- Turns a screw's thrust into the movement of two gripper fingers. 60 a year.
- Datum: the line of the two link pins; distances run backward along the axis.
- Link pins: 5 mm, 11 mm to each side of the axis. The links run outside the slider, with 16.4 mm between them.
- Guide bore: 16 mm, on the axis. Its mouth is 33 mm back with the jaws shut and 64 mm back when open; it ends 78 mm back when shut.
- Palm: screwed on in front of the bore, with four M4 screws in 4.5 mm holes. Its hole, 16.1 mm, carries on from the bore's mouth to 14 mm back when shut, 45 when open.
- Screw: trapezoidal, 8 × 1.5 mm (Tr8x1.5), ending 22 mm back when shut and 53 when open. Thrust 1,500 N.
- Two fixed 4 mm pins, square to the plane of the fingers, reach to 6.5 mm from the axis. They must stop the slider at both ends. They lie 37 mm back when shut, 68 when open.
- Side load: 1,440 N from one link, jaws open, when 30 kg lies on one finger.
- Exposed to dirt and rain.

The slider is nut, guide and crosshead in one, so I make it of phosphor bronze, which runs on a steel screw without a separate nut. Nickel plating protects the outside.

The stem is 15.95 mm across and reaches 76 mm back, 2 mm short of the bore's end when shut. Its last 20 mm carry the thread, which is still fully on the screw when open. The rest is bored 8.5 mm to clear it. That is done from the front of the head, where an open mouth would let dirt and rain get at the screw and the thread. So a bronze plug, 8.5 mm across and 5 mm long, is bonded flush into the mouth; the screw's end stays 24 mm behind it. The model shows plug and slider as one.

With the jaws open, 1,440 N on 64 mm bends the stem by 92 N m. Its hollow section has about 366 mm³: 250 MPa, so it needs hard-drawn bar.

The bore alone is too short a guide. With the jaws open, only 12 mm of the stem is left in the bore, and the same load presses its edges with some 270 MPa, several times what greased bronze bears. The palm's hole, at 16.1 mm, can't be counted on to help, as only screws with 0.5 mm of play keep the palm in line. So I ask the designers of the palm and of the guide bore to change that hole to 16 mm before the parts are made, reamed in line with the bore with the palm screwed on and dowelled. The stem, 15.95 mm all the way to the head, fits both. Two 4 mm dowels do, one on each side of the bore in the plane of the fingers, clear of the stop pins. They are needed because the stem then pushes the palm sideways with over 3,000 N, more than the screws hold by friction. Then 31 mm hold the stem, at some 37 MPa, and the bending falls to 65 N m.

The stop slots are 4.2 mm wide, 1.7 mm deep and some 35 mm long. They lie in the stem's flanks, close to the neutral axis of that bending, and so cost hardly any strength. The head is milled flat to 16 mm, to fit between the links, and its pin holes are reamed.

The model, in build123d:

```python
"""Jaw slider. z = 0 is the line of the link pins and z points forward, so what lies back is negative; PIVOT_X and STOP_PIN_X run forward from the elbow's shaft."""

from dataclasses import dataclass
from math import asin, atan2, cos, degrees, hypot, radians, sin, sqrt, tan
from build123d import *

FINGER_ANGLE = 7.5  # inward from the wrist's axis
PIVOT_X = 276
PIVOT_Z = 60
FINGER_L = 137
FINGER_W = 16
FINGER_LEVER = (8, -25)
TIP_FACE = [(14, -5.5), (38, -2), (80, -6)]
PAD_T = 4
LINK_L = 32
LINK_PIN = 5
SLIDER_PIN_Z = 11
SLIDER_D = 16
SLIDER_L = 76
JAW_SCREW = 8
PLUG_L = 5  # bonded into the bore's mouth, against dirt and rain
JAW_OPENING = 220
STOP_PIN_X = 215
STOP_PIN_D = 4
LEAD_IN = 0.5
CUT = Mode.SUBTRACT
UP = (0, 0, 1)
DOWN = (0, 0, -1)
PLUS_X = (1, 0, 0)
PLUS_Y = (0, 1, 0)
MINUS_Y = (0, -1, 0)
BOTH = (1, -1)


def facing(point, way, across=None):
    """A place whose z axis points along way."""
    return Plane(origin=point, x_dir=across or (PLUS_Y if way[0] else PLUS_X), z_dir=way).location


def polar(radius, angle, centre=(0, 0)):
    return (centre[0] + radius * cos(radians(angle)), centre[1] + radius * sin(radians(angle)))


def about(half, middle=0):
    return (middle - half, middle + half)


def outline(corners):
    """A face from corners (x, y) or (x, y, radius)."""
    points, edges, ends = [Vector(c[0], c[1]) for c in corners], [], []
    for k, corner in enumerate(corners):
        here = points[k]
        back, on = (points[k - 1] - here).normalized(), (points[(k + 1) % len(points)] - here).normalized()
        radius, half = (corner[2] if len(corner) > 2 else 0), radians(back.get_angle(on)) / 2
        ends.append((here + back * (radius / tan(half)), here + on * (radius / tan(half))))
        if radius:
            edges.append(Edge.make_three_point_arc(ends[k][0], here + (back + on).normalized() * (radius / sin(half) - radius), ends[k][1]))
    edges += [Edge.make_line(a[1], b[0]) for a, b in zip(ends, ends[1:] + ends[:1]) if (a[1] - b[0]).length > 1e-6]
    face = Face(Wire(edges))
    return face if face.normal_at().Z > 0 else -face


def panel(x, y, radius=0):
    """A rectangle between two pairs of limits."""
    return outline([(x[0], y[0], radius), (x[1], y[0], radius), (x[1], y[1], radius), (x[0], y[1], radius)])


def prism(plane, face, length, mode=Mode.ADD):
    extrude(plane * face, amount=length, dir=plane.z_dir, mode=mode)


def block(x, y, z, mode=Mode.ADD):
    with Locations((x[0], y[0], z[0])):
        Box(x[1] - x[0], y[1] - y[0], z[1] - z[0], align=Align.MIN, mode=mode)


def rod(places, d, z, mode=Mode.ADD):
    """Cylinders between two heights of each place."""
    with Locations(*[at * Pos(0, 0, z[0]) for at in places]):
        Cylinder(d / 2, z[1] - z[0], align=(Align.CENTER, Align.CENTER, Align.MIN), mode=mode)


def spun(corners):
    """The solid that corners (radius, z) sweep about z."""
    return Solid.revolve(Plane.XZ * outline(corners), 360, Axis.Z)


def cut(places, tool):
    add([at * tool for at in places], mode=CUT)


def drill(places, d, depth):
    rod(places, d, (-depth, 0), CUT)


def seat(places, d, depth):
    """A reamed or bored hole with a lead-in."""
    cut(places, spun([(0, 0), (d / 2 + LEAD_IN, 0), (d / 2, -LEAD_IN), (d / 2, -depth), (0, -depth)]))


@dataclass
class Round:
    """A turned shape along z from start: lengths (diameter, up to z), or (diameter, second diameter, up to z) for a cone."""

    start: float
    outside: list
    inside: list = ()
    edge: float = LEAD_IN

    def contour(self, lengths, sign):
        """Corners (radius, z), with a chamfer on each edge that stands out."""
        z, raw = self.start, []
        for *sizes, to in lengths:
            raw += [(sizes[0] / 2, z), (sizes[-1] / 2, to)]
            z = to
        raw = [p for k, p in enumerate(raw) if k == 0 or p != raw[k - 1]]
        path, points = [(raw[0][0] - sign * 9, raw[0][1]), *raw, (raw[-1][0] - sign * 9, raw[-1][1])], []
        grooves = [z for a, b, c, d in zip(raw, raw[1:], raw[2:], raw[3:]) if a[0] > b[0] == c[0] < d[0] and c[1] - b[1] <= 3 for z in (b[1], c[1])]
        for back, (r, z), on in zip(path, path[1:], path[2:]):
            flank, face = (on, back) if back[1] == z else (back, on)
            square = face[1] == z and flank[0] == r and z not in grooves
            if self.edge and r and square and sign * (r - face[0]) > 1.5 * self.edge and abs(flank[1] - z) > 2.2 * self.edge:
                pair = [(r - sign * self.edge, z), (r, z + (self.edge if flank[1] > z else -self.edge))]
                points += pair if flank is on else pair[::-1]
            else:
                points.append((r, z))
        return points

    @property
    def end(self):
        return self.outside[-1][-1]

    def section(self):
        return self.contour(self.outside, 1) + self.contour(self.inside or [(0, self.end)], -1)[::-1]


def turn(shape):
    revolve(Plane.XZ * outline(shape.section()), Axis.Z)


def downward(points, z):
    """Places of screws that go down from height z."""
    return [facing((x, y, z), UP) for x, y in points]


def upward(points, z):
    return [facing((x, y, z), DOWN) for x, y in points]


def from_side(points, y, way=None):
    """Places on a face across y; points are (x, z)."""
    return [facing((x, y, z), way or (PLUS_Y if y > 0 else MINUS_Y)) for x, z in points]


def lever_pin(finger_angle):
    """Where a finger's lever holds its links, as (x, z) of the claw."""
    return polar(hypot(*FINGER_LEVER), degrees(atan2(FINGER_LEVER[1], FINGER_LEVER[0])) - finger_angle, (PIVOT_X, PIVOT_Z))


def slider_x(finger_angle):
    x, z = lever_pin(finger_angle)
    return x - sqrt(LINK_L**2 - (z - SLIDER_PIN_Z) ** 2)


def finger_angle_at(opening):
    return degrees(asin((PIVOT_Z + TIP_FACE[-1][1] - PAD_T - opening / 2) / FINGER_L))


SLIDER_X = slider_x(FINGER_ANGLE)
JAW_RANGE = (slider_x(finger_angle_at(0)) - SLIDER_X, slider_x(finger_angle_at(JAW_OPENING)) - SLIDER_X)
SLIDER_NUT_L, STOP_SLOT_FLOOR = 20, SLIDER_D / 2 - 1.7
STOP_SLOT = (STOP_PIN_X - SLIDER_X - JAW_RANGE[1] - STOP_PIN_D / 2, STOP_PIN_X - SLIDER_X - JAW_RANGE[0] + STOP_PIN_D / 2)
SLIDER_BLANK = Round(-SLIDER_L, [(SLIDER_D - 0.05, -7), (36, 7)])

pins = [(x, 0) for x in about(SLIDER_PIN_Z)]
with BuildPart() as slider:
    turn(SLIDER_BLANK)
    block(about(20), about(FINGER_W / 2), (-SLIDER_L, 7), Mode.INTERSECT)
    seat(from_side(pins, FINGER_W / 2), LINK_PIN, FINGER_W)
    drill(upward([(0, 0)], -SLIDER_L), JAW_SCREW, SLIDER_NUT_L)
    drill(downward([(0, 0)], 7 - PLUG_L), JAW_SCREW + 0.5, SLIDER_L + 7 - PLUG_L - SLIDER_NUT_L)  # bored from the front; its plug is drawn as one with the head
    wide = STOP_PIN_D + 0.2
    for side in BOTH:  # stop slots, in the flanks of the stem, which a load on one finger bends least
        prism(Plane(origin=(0, side * STOP_SLOT_FLOOR, 0), x_dir=UP, z_dir=(0, side, 0)), panel(STOP_SLOT, about(wide / 2), wide / 2), 3, CUT)

result = slider.part
```
